Cover the live power wiring in a drone's tail. Origin: the centre of the battery socket's top face; x forward, z up.

The socket, 34 mm long in x and 84 mm wide, must stay open to the battery above. Behind it lie two copper bars at x = -55 and -83, reaching to y = ±108 with their base. Their lugs come up to z = -12.6, and a fuse block to z = -10. Two converters reach back to x = -142 within y = ±81. The tail's skin is at z = -2.5. In front it comes down at x = 8 outside y = ±63, and the battery's rear is at x = 25.

Everything stands on a metal tray that passes z = -46 below the origin and rises forward at 6.5°. It has M3 threads at x = -5, -57 and -108, y = ±120. The leads go down through two 32 mm holes in it at x = -11, y = ±76, which you must cover too. A 1.5 mm foam strip seals your edge and wants a third of squeeze. A 3 mm foam collar, glued on your roof, seals round the socket.

The bars carry 68 V and up to 550 A for seconds. The hood must not feed a fire. Hose water may reach it. 200 a year.

Fire decides the material: PC-ABS of grade V0 puts itself out, and it insulates. At 200 a year this flat, closed shape is worth a mould.

The hood is a tray turned upside down, with 2 mm walls. Its roof lies from z = -8 to -6, 2 mm above the fuse block and below the tail's skin. The outline follows the wiring: 231 mm wide over the bars, narrower at the socket, and with its rear corners cut off. An opening 0.5 mm larger all round lets the socket through, and the foam collar closes the gap against hose water.

The walls are drafted 0.7° and leave the mould straight up, while the foot is cut to the tray's 6.5° lean. Six ears follow that lean, each with a 1 mm pad that stops the foam's squeeze at a third. Their holes would lie aslant to the mould's pull, so they are drilled afterwards.

The model, in CadQuery:

```python
"""Power hood. The origin is the drone's, not the brief's: the socket's top face is centred at (-251, 0, 690). x points forward and z up, as in the brief."""

import math
import cadquery as cq

SIDES = (1, -1)  # left, right
CLEAR = {3: 3.4, 4: 4.5, 5: 5.5, 6: 6.6, 8: 9.0}
DRAFT = 0.7  # on mouldings
TAPER = math.tan(math.radians(DRAFT))
FRAME_AT, SLOPE = (20, 0, 568), 9.5
BEAM_X = 291
BEAM_H = 46
LEAN = 6.5  # degrees by which the tray rises forward
FRAME = cq.Location(FRAME_AT, (0, SLOPE, 0))
REAR_BEAM = FRAME * cq.Location((-BEAM_X, 0, 0), (0, -SLOPE - LEAN, 0))


def drafted(face, root, tip, inset=0.0):
    """A moulded prism that narrows from its root, where it is the face less inset, to its tip."""
    rim = face.outerWire()
    sections = []
    for z, less in ((root, inset), (tip, inset + TAPER * abs(tip - root))):
        wire = rim.offset2D(-less, "intersection")[0] if less else rim
        sections.append(wire.moved(cq.Location((0, 0, z))))
    return cq.Solid.makeLoft(sections, True)


def outline(corners):
    """A face through corners (x, y) or (x, y, radius)."""
    flat = [c[:2] for c in corners]
    if sum(a[0] * b[1] - a[1] * b[0] for a, b in zip(flat, flat[1:] + flat[:1])) < 0:
        flat.reverse()
    face = cq.Face.makeFromWires(cq.Wire.makePolygon([cq.Vector(x, y, 0) for x, y in flat], close=True))
    for x, y, *radius in corners:
        if radius and radius[0]:
            corner = min(face.Vertices(), key=lambda v: (v.Center() - cq.Vector(x, y, 0)).Length)
            face = face.fillet2D(radius[0], [corner])
    return face


def both_sides(half):
    """An outline from its half on the +y side."""
    return [*half, *((x, -y, *r) for x, y, *r in reversed(half) if y)]


SHEET_T = 3
BATTERY_AT = -157
BATTERY_L = 138
PAD_D = 6.2
TRAY_Z = BEAM_H / 2
LIGHT_WALL = 2
EAR_W = 10
EAR_T = 4


def box_ears(place, screws):
    """Upright ears on a box's side walls, over a tray at the place's z = 0; their pads stop the foam's squeeze at a third."""
    ears, up = [], cq.Vector(math.tan(math.radians(LEAN)), 0, 1)
    for x, y in screws:
        ear = outline([(x + i * EAR_W / 2, y + math.copysign(1, y) * j, r) for i, j, r in ((-1, -6, 0), (1, -6, 0), (1, EAR_W / 2, 3), (-1, EAR_W / 2, 3))])
        pad = cq.Face.makeFromWires(cq.Wire.makeCircle(PAD_D / 2, cq.Vector(x, y, 0), cq.Vector(0, 0, 1)))
        ears += [
            cq.Solid.extrudeLinear(ear.moved(cq.Location((0, 0, 1))), up * EAR_T).moved(place),
            cq.Solid.extrudeLinear(pad, up).moved(place),
        ]
    return ears


BATTERY_REAR = BATTERY_AT - BATTERY_L / 2
PLUG_X = (BATTERY_REAR - 42, BATTERY_REAR - 8)
PLUG_W = 84
POWER_HOOD, POWER_HOOD_FOOT, POWER_HOOD_TOP = [(-230, 61.5, 5), (-243.5, 61.5, 2), (-243.5, 115.5, 5), (-372, 115.5, 6), (-399, 90, 6)], 625, 684
POWER_HOOD_SCREWS = [(x, s * 120) for x in (14, -38, -90) for s in SIDES]
ON_TAIL_TRAY = REAR_BEAM * cq.Location((0, 0, TRAY_Z + SHEET_T))


def socket_plan(grow):
    return outline(both_sides([(PLUG_X[1] + grow, PLUG_W / 2 + grow), (PLUG_X[0] - grow, PLUG_W / 2 + grow)]))


def hood_room():
    """The hood's inside, and the opening for the socket."""
    ceiling = POWER_HOOD_TOP - LIGHT_WALL
    return [drafted(outline(both_sides(POWER_HOOD)), POWER_HOOD_FOOT, ceiling, LIGHT_WALL), drafted(socket_plan(0.5), ceiling, POWER_HOOD_TOP)]


def hood_moulding():
    hood = cq.Workplane(obj=drafted(outline(both_sides(POWER_HOOD)), POWER_HOOD_FOOT, POWER_HOOD_TOP))
    for room in hood_room():
        hood = hood.cut(room)
    above_tray = cq.Workplane(cq.Plane(ON_TAIL_TRAY)).workplane(offset=1).rect(500, 500).extrude(150)
    hood = hood.intersect(above_tray)
    for ear in box_ears(ON_TAIL_TRAY, POWER_HOOD_SCREWS):
        hood = hood.union(ear)
    return hood


ear_holes = cq.Workplane(cq.Plane(ON_TAIL_TRAY)).pushPoints(POWER_HOOD_SCREWS).circle(CLEAR[3] / 2).extrude(EAR_T + 1)

result = hood_moulding().cut(ear_holes)
```
